Please design the front end of a servo motor: it bolts the motor to the machine and carries the front bearing. Distances run rearward from the mounting face.

- Machine: 194 square, 180 pilot bore open right through, 14.5 holes on a 215 circle at 45°, M12 screws put in from behind.
- Seal, 62 x 7: from 6.5 ahead to 0.5 behind.
- Bearing, 90 x 23: 11 to 34, with 2,660 N radial.
- Bearing keeper: 89.9 spigot entering 2 behind the bearing; four M5 screws on a 103 circle at 45°.
- Shell: starts at 50, bore 176, outside 188; 2 mm dowel 91.5 below the axis.
- Four M8 tie rods at ±52, ±87, 8.75 kN each; nuts must stay below the mounting face.
- Winding: begins at 46.7 between radii 59 and 72; from 49 to 59 it reaches out to 80.

Peak torque is 64 N m. Coolant splashes the outside and must not enter. 1,200 a year.

Bearing, seal and shell must share one axis inside a deep, hollow shape. A356 cast in a gravity die gives the hollow, and turning gives the fits. The bearing bore and the 175.9 mm shell register are cut in one chucking.

The plate is 22.5 mm thick at the mounting holes. Behind each hole the corner is relieved for the screw head, which leaves 120 mm wide blocks round the tie rods. Pockets 12.5 mm deep sink the nuts and stop 0.9 mm short of the 180 mm pilot.

Inside, the floor lies 9 mm behind the face. A 116 mm hub carries the bearing, tied to the outer wall by four ribs 8 mm thick. The hub ends at 36 mm, ahead of the winding, and leaves 4 mm of metal on each side of the keeper's threads, which are blind so that nothing leaks through. The register is 9 mm long, with an O-ring groove 1.45 mm deep.

The part in CadQuery (millimetres):

```python
"""Front bracket. The mounting face is z = 0 and Z points ahead, so distances behind the face are negative; Y is up."""

import math
import cadquery as cq

DRAFT, POCKET_DRAFT = 1, 2
STOCK = 1.5  # on machined faces
CAST_FILLET, ROOT_FILLET = 4, 2
LEAD_IN = 0.5
FLANGE, FLANGE_T, FLANGE_CORNER, FLANGE_CHAMFER = 194, 22.5, 6, 0.8
PILOT_D, PILOT_H = 180, 4
MOUNT_CIRCLE, MOUNT_HOLE = 215, 14.5
BOSS_D, BOSS_H = 112, 7
BRACKET_L = 50
BLOCK_W, BLOCK_L = 120, 42
FLARE_D = 208
RELIEF_FLOOR, RELIEF_R, RELIEF_FILLET = 57, 16, 3
NUT_POCKET_W, NUT_POCKET_DEPTH = 21, 12.5
BRACKET_FLOOR_Z, BRACKET_HUB_D = -9, 116
RIBS, RIB_T, RIB_H = 4, 8, 20
SEAL_ROOM, SEAL_SHOULDER_D = 7.5, 55
GREASE_ROOM_D, GREASE_ROOM_Z = 80, -4
BODY_D = 188
FRONT_REGISTER_D = 176
SPIGOT_L, SPIGOT_WALL, SPIGOT_PLAY = 9, 5, 0.1
GROOVE_W = 2.65
GROOVE_DEPTH = 1.5
GROOVE_AT = 4.5
RAMP_L, RAMP_H = 1.5, 0.6  # lead-in for the shaft seal
DOWEL_D = 2
DOWEL_L = 8
DOWEL_R = 91.5
TIE_X = 52
TIE_Y = 87
TIE_HOLE = 9
FRONT_BEARING, FRONT_BEARING_Z = (40, 90, 23), -34  # 6308
KEEPER_NIP = 0.3
KEEPER_PILOT_L = 2.3
KEEPER_CIRCLE = 103
KEEPER_SCREW = 5
KEEPER_TAP_DEPTH, KEEPER_DRILL_DEPTH = 12, 15
SEAL = (38, 62, 7)
TAP_DRILL = {3: 2.5, 4: 3.3, 5: 4.2, 8: 6.8, 12: 10.2}
ON_FACE = (True, True, False)


def tan(degrees):
    return math.tan(math.radians(degrees))


def polar(r, degrees):
    return r * math.cos(math.radians(degrees)), r * math.sin(math.radians(degrees))


def circle_of(d, count=4, start=45):
    return [polar(d / 2, start + 360 * k / count) for k in range(count)]


def corners(x, y):
    return [(x, y), (-x, y), (-x, -y), (x, -y)]


def rounded_square(size, radius):
    return cq.Sketch().rect(size, size).vertices().fillet(radius).reset()


def half_section(points):
    """A section to revolve about Z, from (r, z) corners; a third number rounds that corner."""
    outline = cq.Wire.makePolygon([cq.Vector(p[0], p[1], 0) for p in points], close=True)
    section = cq.Sketch().face(outline)
    for r, z, radius in [p for p in points if len(p) == 3]:
        section = section.vertices(cq.selectors.NearestToPointSelector((r, z, 0))).fillet(radius).reset()
    return cq.Workplane("XZ").placeSketch(section)


def ring_section(bore, outside, z0, z1):
    return cq.Workplane("XZ").moveTo((bore + outside) / 4, (z0 + z1) / 2).rect((outside - bore) / 2, abs(z1 - z0))


def blind_hole(d, depth, drill=None, drill_depth=None):
    """The room of a hole that goes down from z = 0 and ends in a drill's point; a thread is at its major diameter."""
    drill, drill_depth = drill or d, drill_depth or depth
    steps = [(d / 2, -depth), (drill / 2, -depth)] if drill < d else []
    return half_section([(0, 0), (d / 2, 0), *steps, (drill / 2, -drill_depth),
                         (0, -drill_depth - drill / 2 / tan(59))]).revolve(360, (0, 0, 0), (0, 1, 0))


def tapped_hole(d, depth, drill_depth):
    return blind_hole(d, depth, TAP_DRILL[d], drill_depth)


def spigot_outline(d, length, way):
    """A register from its tip to its shoulder at z = 0."""
    r = (d - SPIGOT_PLAY) / 2
    return [(r - LEAD_IN, way * length), (r, way * (length - LEAD_IN)), (r, 0)]


def gland(d, z):
    return ring_section(d - 2 * GROOVE_DEPTH, d + 1, z - GROOVE_W / 2, z + GROOVE_W / 2)


TIE_SPOTS = corners(TIE_X, TIE_Y)
MOUNT_SPOTS = circle_of(MOUNT_CIRCLE)
KEEPER_SPOTS = circle_of(KEEPER_CIRCLE)
DOWEL_SPOT = (0, -DOWEL_R)
BRACKET_HUB_Z = FRONT_BEARING_Z - KEEPER_PILOT_L + KEEPER_NIP
BEARING_SEAT_Z = FRONT_BEARING_Z + FRONT_BEARING[2]
CORNER_R = FLANGE * math.sqrt(0.5)
BRACKET_FACE = [(BOSS_D / 2 - LEAD_IN, BOSS_H), (BOSS_D / 2, BOSS_H - LEAD_IN), (BOSS_D / 2, PILOT_H), (PILOT_D / 2 - LEAD_IN, PILOT_H),
                (PILOT_D / 2, PILOT_H - LEAD_IN), (PILOT_D / 2, 0), (CORNER_R, 0)]
BRACKET_SEAL_SEAT = [(SEAL[1] / 2 + RAMP_H, BOSS_H), (SEAL[1] / 2, BOSS_H - RAMP_L), (SEAL[1] / 2, BOSS_H - SEAL_ROOM), (SEAL_SHOULDER_D / 2, BOSS_H - SEAL_ROOM)]
BRACKET_BORE = [(FRONT_BEARING[1] / 2 + LEAD_IN, BRACKET_HUB_Z), (FRONT_BEARING[1] / 2, BRACKET_HUB_Z + LEAD_IN), (FRONT_BEARING[1] / 2, BEARING_SEAT_Z),
                (GREASE_ROOM_D / 2, BEARING_SEAT_Z), (GREASE_ROOM_D / 2, GREASE_ROOM_Z), (SEAL_SHOULDER_D / 2, GREASE_ROOM_Z)]
BRACKET_SPIGOT = [(r, z - BRACKET_L) for r, z in spigot_outline(FRONT_REGISTER_D, SPIGOT_L, -1)]


def bracket_casting():
    top, seam, tip, hub = BOSS_H + STOCK, -BRACKET_L - STOCK, -BRACKET_L - SPIGOT_L - STOCK, BRACKET_HUB_Z - STOCK
    lean, spigot, room = tan(POCKET_DRAFT), FRONT_REGISTER_D / 2 + STOCK, FRONT_REGISTER_D / 2 - SPIGOT_WALL
    seat, grease, eye = FRONT_BEARING[1] / 2 - STOCK, GREASE_ROOM_D / 2 - STOCK, SEAL_SHOULDER_D / 2 - STOCK

    def at_rib_root(edge):
        """Where a rib meets the floor and the walls, without the long edges of its crest."""
        x, y, z = edge.Center().toTuple()
        across, out = sorted((abs(x), abs(y)))
        crest = abs(z - (BRACKET_FLOOR_Z - RIB_H)) < 0.01 and across > RIB_T / 2 - 1
        return (across < RIB_T and BRACKET_HUB_D / 2 - 1 < out < room + 1
                and BRACKET_FLOOR_Z - RIB_H - 0.1 < z < BRACKET_FLOOR_Z + 0.1 and not crest)

    # room for a mounting screw's head behind each corner
    relief = (
        cq.Workplane("XY", origin=(BLOCK_W / 2 + FLANGE / 4, RELIEF_FLOOR + FLANGE / 4, -FLANGE_T))
        .placeSketch(rounded_square(FLANGE / 2, RELIEF_R))
        .extrude(-BRACKET_L, taper=-DRAFT)
        .faces(">Z").edges().fillet(RELIEF_FILLET)
    )
    # plate, tie rod blocks and flared ring, trimmed to the drafted square
    plate = cq.Workplane("XY", origin=(0, 0, -FLANGE_T)).box(FLARE_D, FLARE_D, FLANGE_T + STOCK, centered=ON_FACE)
    blocks = cq.Workplane("XY", origin=(0, 0, -BLOCK_L)).box(BLOCK_W + 3 * RELIEF_FILLET, FLARE_D, BLOCK_L, centered=ON_FACE)
    ring = half_section([(0, -FLANGE_T), (FLARE_D / 2, -FLANGE_T), (BODY_D / 2 + 0.2, -BLOCK_L - 1), (BODY_D / 2, seam),
                         (spigot + 0.3, seam, ROOT_FILLET), (spigot, tip), (0, tip)]).revolve(360, (0, 0, 0), (0, 1, 0))
    square = (
        cq.Workplane("XY", origin=(0, 0, STOCK))
        .placeSketch(rounded_square(FLANGE, FLANGE_CORNER))
        .extrude(tip - STOCK - 1, taper=DRAFT)
    )
    casting = plate.union(blocks).union(ring).intersect(square)
    upper = [relief, relief.mirror("YZ")]
    for r in upper + [r.mirror("XZ") for r in upper]:
        casting = casting.cut(r)
    # pilot and seal boss
    casting = casting.union(
        half_section([(0, 0), (PILOT_D / 2 + 3 * STOCK, 0), (PILOT_D / 2 + 3 * STOCK, STOCK), (PILOT_D / 2 + STOCK + 0.3, STOCK, ROOT_FILLET),
                      (PILOT_D / 2 + STOCK, PILOT_H + STOCK), (BOSS_D / 2 + STOCK + 0.2, PILOT_H + STOCK, ROOT_FILLET), (BOSS_D / 2 + STOCK, top), (0, top)])
        .revolve(360, (0, 0, 0), (0, 1, 0))
    )
    # room for the end turns, round the cored hub
    casting = casting.cut(
        half_section([(0, tip), (room, tip), (room - lean * (BRACKET_FLOOR_Z - tip), BRACKET_FLOOR_Z, CAST_FILLET),
                      (BRACKET_HUB_D / 2 + lean * (BRACKET_FLOOR_Z - hub), BRACKET_FLOOR_Z, CAST_FILLET), (BRACKET_HUB_D / 2, hub), (seat, hub),
                      (seat - 0.8, BEARING_SEAT_Z - STOCK, 2), (grease, BEARING_SEAT_Z - STOCK), (grease - 0.3, GREASE_ROOM_Z - STOCK, 3),
                      (eye, GREASE_ROOM_Z - STOCK), (eye - 0.5, top), (0, top)])
        .revolve(360, (0, 0, 0), (0, 1, 0))
    )
    # ribs
    rib_l, narrowing = room - BRACKET_HUB_D / 2 + 6, 2 * RIB_H * lean
    rib = (
        cq.Workplane("XY", origin=((BRACKET_HUB_D / 2 + room) / 2, 0, BRACKET_FLOOR_Z))
        .rect(rib_l, RIB_T)
        .workplane(offset=-RIB_H)
        .rect(rib_l - narrowing, RIB_T - narrowing)
        .loft(ruled=True)
    )
    for k in range(RIBS):
        casting = casting.union(rib.rotate((0, 0, 0), (0, 0, 1), 360 * k / RIBS))
    return casting.edges().filter(at_rib_root).fillet(ROOT_FILLET)


far, tip = CORNER_R + 1, BRACKET_SPIGOT[0]
# what the chamfer round the face leaves
edge = (
    cq.Workplane("XY", origin=(0, 0, STOCK))
    .placeSketch(rounded_square(FLANGE - 2 * (FLANGE_CHAMFER + STOCK), FLANGE_CORNER - FLANGE_CHAMFER - STOCK))
    .extrude(-3 * STOCK, taper=-45)
    .union(cq.Workplane("XY", origin=(0, 0, -2 * STOCK)).rect(2 * FLANGE, 2 * FLANGE).extrude(-2 * BRACKET_L))
    .union(cq.Workplane("XY").circle(PILOT_D / 2 + 1).extrude(2 * BOSS_H))
)

# turned: face, pilot, seal seat, bearing bore, hub and register
turned = half_section([*BRACKET_FACE, (far, 2 * BOSS_H), (0, 2 * BOSS_H), (0, tip[1] - 5), (BODY_D / 2 + 2, tip[1] - 5), (BODY_D / 2 + 2, -BRACKET_L),
                       *BRACKET_SPIGOT[::-1], (BRACKET_HUB_D / 2 + 2, tip[1]), (BRACKET_HUB_D / 2 + 2, BRACKET_HUB_Z), *BRACKET_BORE,
                       *BRACKET_SEAL_SEAT[::-1]]).revolve(360, (0, 0, 0), (0, 1, 0))
groove = gland(FRONT_REGISTER_D, -BRACKET_L - GROOVE_AT).revolve(360, (0, 0, 0), (0, 1, 0))
bracket = bracket_casting().cut(turned).cut(groove).intersect(edge)

nut_pockets = (
    cq.Workplane("XY")
    .pushPoints([(x, y + math.copysign(NUT_POCKET_W / 2, y)) for x, y in TIE_SPOTS])
    .slot2D(2 * NUT_POCKET_W, NUT_POCKET_W, 90)
    .extrude(-NUT_POCKET_DEPTH)
)
tie_holes = cq.Workplane("XY").pushPoints(TIE_SPOTS).circle(TIE_HOLE / 2).extrude(BRACKET_L, both=True)
mount_holes = cq.Workplane("XY").pushPoints(MOUNT_SPOTS).circle(MOUNT_HOLE / 2).extrude(BRACKET_L, both=True)
bracket = bracket.cut(nut_pockets).cut(tie_holes).cut(mount_holes)

keeper_hole = tapped_hole(KEEPER_SCREW, KEEPER_TAP_DEPTH, KEEPER_DRILL_DEPTH).rotate((0, 0, 0), (1, 0, 0), 180)
for x, y in KEEPER_SPOTS:
    bracket = bracket.cut(keeper_hole.translate((x, y, BRACKET_HUB_Z)))
dowel_hole = blind_hole(DOWEL_D, DOWEL_L / 2 + 1.5).rotate((0, 0, 0), (1, 0, 0), 180)
bracket = bracket.cut(dowel_hole.translate((*DOWEL_SPOT, -BRACKET_L)))

result = bracket
```
